The rear of a robot's turret is hidden by a sheet-metal cover, and this is its roof. It closes a wall of 2 mm mild steel, U-shaped in plan: 129.5 mm outside radius about the datum, then straight forward to x = 122 mm. Two things stand up through the roof's plane and are already in place when the cover is lowered: a casting from x = 58 mm forward, between y = −70 and 16 mm, and a motor from x = 36 to 117 mm, between y = 32 and 112 mm. It meets weld spatter and the push of a hand. The yearly number is 400.

The casting runs on past the roof's front edge, so the roof can't have a closed hole round it. One notch, open forward, clears both. It starts at x = 6 mm and runs from y = −100 to 116 mm, which leaves 4 mm beside the motor and 30 mm behind it and beside the casting. What remains at the sides are two tongues, 29.5 and 13.5 mm wide, that close the wall's straight legs.

The outer edge follows the wall's outside exactly, so the roof lies on the wall's edge and one TIG seam along the corner joins them. I use the same 2 mm mild steel as the wall, which welds evenly and withstands spatter. A flat outline like this is laser-cut in one pass. The notch's inner corners have a 16 mm radius. Paint follows after welding.

CAD program (FreeCAD, mm):

```python
"""Cover top."""

import FreeCAD as App
import Part
from FreeCAD import Vector

COVER_R = 129.5
COVER_FRONT = 122
COVER_SHEET = 2
COVER_NOTCH = (6, -100, 116)


def cover_top_outline():
    back, near, far = COVER_NOTCH
    round_back = Part.Arc(Vector(0, COVER_R, 0), Vector(-COVER_R, 0, 0), Vector(0, -COVER_R, 0)).toShape()
    straight = Part.makePolygon([
        Vector(0, -COVER_R, 0),
        Vector(COVER_FRONT, -COVER_R, 0),
        Vector(COVER_FRONT, near, 0),
        Vector(back, near, 0),
        Vector(back, far, 0),
        Vector(COVER_FRONT, far, 0),
        Vector(COVER_FRONT, COVER_R, 0),
        Vector(0, COVER_R, 0),
    ])
    return Part.Face(Part.Wire([round_back] + straight.Edges))


def upright_edges(shape, x):
    """The edges through the sheet's thickness at x."""
    return [
        e for e in shape.Edges
        if abs(e.CenterOfMass.z - COVER_SHEET / 2) < 1e-4 and abs(e.CenterOfMass.x - x) < 1e-4
    ]


top = cover_top_outline().extrude(Vector(0, 0, COVER_SHEET))
top = top.makeFillet(2, upright_edges(top, COVER_FRONT))
top = top.makeFillet(16, upright_edges(top, COVER_NOTCH[0]))

result = top
Part.show(result)
```
